This shaft carries a limb or the head of a reception robot and turns it about its long axis. A servo drives it from behind. Heights run from the outer face of the bearing housing, positive toward the servo.

- Two bearings, 15 × 24 × 5 mm, with inner rings 17.9 mm over the shoulder, at 1.5 to 6.5 and 13.5 to 18.5 mm. The housing's mouth is 20.6 mm wide.
- Servo face at 21.5 mm, with a fixed boss 13 mm across that reaches to 20.7 mm. Its male spline has 25 teeth, 5.4 mm root and 5.9 mm tip, from 16.7 to 20.65 mm, with an axial M3 thread.
- Two driven plates lie outside the housing, 30 mm apart, with M3 clearance holes at −6.5 and −15.5 mm. In the head they are 48 mm apart, on spacers 8 mm across and 9 mm long.
- In one use, ribs close round the shaft with an opening 34.3 mm across, 30.2 mm between flats.
- Peak torque 3.9 N·m; bending 3.5 N·m.
- 500 a year.

The shaft must take bending in its bearings and pass only torque to the servo. I turn it from 6061-T6 and anodise it. At the 15 mm journal, 3.5 N·m gives only 11 MPa, so steel would add weight for nothing.

A 17.7 mm shoulder stops the first inner ring and clears the housing's mouth. A circlip groove behind the second ring holds the stack.

The outer end is a 34 mm head, 18 mm long, milled to 30 mm across flats. The plates or their spacers seat on the flats, with two M3 threads in each.

The female spline is broached 4 mm long, with its pilot bore 1 mm deeper for chips. The peak torque loads its teeth to about 66 MPa, well within the alloy. A 3 mm web behind it takes the head of an M3 screw, which comes up a 6 mm bore and keeps the shaft on the servo's spline. The room for chips keeps the web 1.2 mm short of the end of that spline, and across an empty gap the tightened screw pulls on the servo's output and the bearings, with about 830 N at 0.5 N·m. So I put a loose steel ring between web and spline to take the clamping, 5.2 mm across, 3.2 mm in the bore and 1.2 mm thick. It is kept in steps of 0.05 mm: the gap is measured on each unit, and the thickest ring that it takes goes in before the servo.

CAD program (build123d, mm):

```python
"""Twist shaft."""

import math
from build123d import *

PITCH = {2: 0.4, 2.5: 0.45, 3: 0.5, 4: 0.7, 5: 0.8, 8: 1.25}
CLEAR = {2: 2.4, 2.5: 2.9, 3: 3.4, 4: 4.5, 5: 5.5, 8: 9}
TAP_DEPTH = {3: 7, 4: 8.5, 5: 11}
SPLINE = (25, 5.4, 5.9, 4)
SMALL_BEARING = (15, 24, 5, 17.9)
CIRCLIP = {25: (23.9, 1.2, 1.3, 3), 15: (14.3, 1, 1.1, 2.2)}  # DIN 471: groove, thickness, width of groove, depth of ring
SPACER = 7
RING_PRESS = 0.01
TWIST_LIP = 1.5
TWIST_HEAD, TWIST_GAP, TWIST_HOLES = (34, 30, 18), 1.5, (6.5, 15.5)  # head: across, across flats, long
TWIST_WEB, TWIST_END, TWIST_BORE, SPLINE_DEPTH = 12.5, 20.5, 6, 5  # a loose steel ring, 1.2 thick, fills the gap between web and servo spline
SIDES = (1, -1)


def rod(d, a, b):
    a, b = Vector(a), Vector(b)
    return Solid.make_cylinder(d / 2, (b - a).length, Plane(a, z_dir=b - a))


def ring(d, count=4, start=45, x=0, y=0):
    turns = [math.radians(start + 360 * k / count) for k in range(count)]
    return [(x + d / 2 * math.cos(a), y + d / 2 * math.sin(a)) for a in turns]


def tapped(d, mouth, along, depth=None):
    """A blind thread, with its core hole three pitches deeper."""
    mouth, along, core, depth = Vector(mouth), Vector(along), d - PITCH[d], depth or TAP_DEPTH[d]
    floor = mouth + along * (depth + 3 * PITCH[d])
    return [rod(d, mouth, mouth + along * depth), rod(core, mouth, floor), Solid.make_cone(core / 2, 0, 0.3 * core, Plane(floor, z_dir=along))]


def revolved(profile):
    """A turned body from its radii and heights."""
    return Solid.revolve(Face(Wire.make_polygon([(r, 0, z) for r, z in profile])), 360, Axis.Z)


def spline_outline(grow=0):
    """The 25 teeth of a standard servo's output."""
    teeth, root, tip, _ = SPLINE
    return [p for pair in zip(ring(tip + grow, teeth, 0), ring(root + grow, teeth, 180 / teeth)) for p in pair]


def stack(bearing):
    return 2 * bearing[2] + SPACER


def journal(bearing, start, end):
    """The profile of a shaft from its shoulder, under both bearings and the circlip, to its end."""
    r, top = (bearing[0] + RING_PRESS) / 2, start + stack(bearing)  # k5
    groove, _, width, _ = CIRCLIP[bearing[0]]
    return [(bearing[3] / 2 - 0.1, start), (r, start), (r, top), (groove / 2, top), (groove / 2, top + width), (r, top + width), (r, end - 0.3), (r - 0.3, end)]


across, flats, length = TWIST_HEAD
foot = -TWIST_GAP - length
with BuildPart() as shaft:
    add(revolved([(TWIST_BORE / 2, foot), (across / 2, foot), (across / 2, -TWIST_GAP), (SMALL_BEARING[3] / 2 - 0.1, -TWIST_GAP), *journal(SMALL_BEARING, TWIST_LIP, TWIST_END),
                  (SPLINE[1] / 2, TWIST_END), (SPLINE[1] / 2, TWIST_END - SPLINE_DEPTH), (CLEAR[3] / 2, TWIST_END - SPLINE_DEPTH), (CLEAR[3] / 2, TWIST_WEB), (TWIST_BORE / 2, TWIST_WEB)]))
    Box(flats, 2 * across, 4 * length, mode=Mode.INTERSECT)
    with BuildSketch(Plane.XY.offset(TWIST_END)):
        Polygon(*spline_outline(0.06), align=None)
    extrude(amount=-SPLINE[3], mode=Mode.SUBTRACT)
    add([cut for z in TWIST_HOLES for s in SIDES for cut in tapped(3, (s * flats / 2, 0, -z), (-s, 0, 0))], mode=Mode.SUBTRACT)

result = shaft.part
```
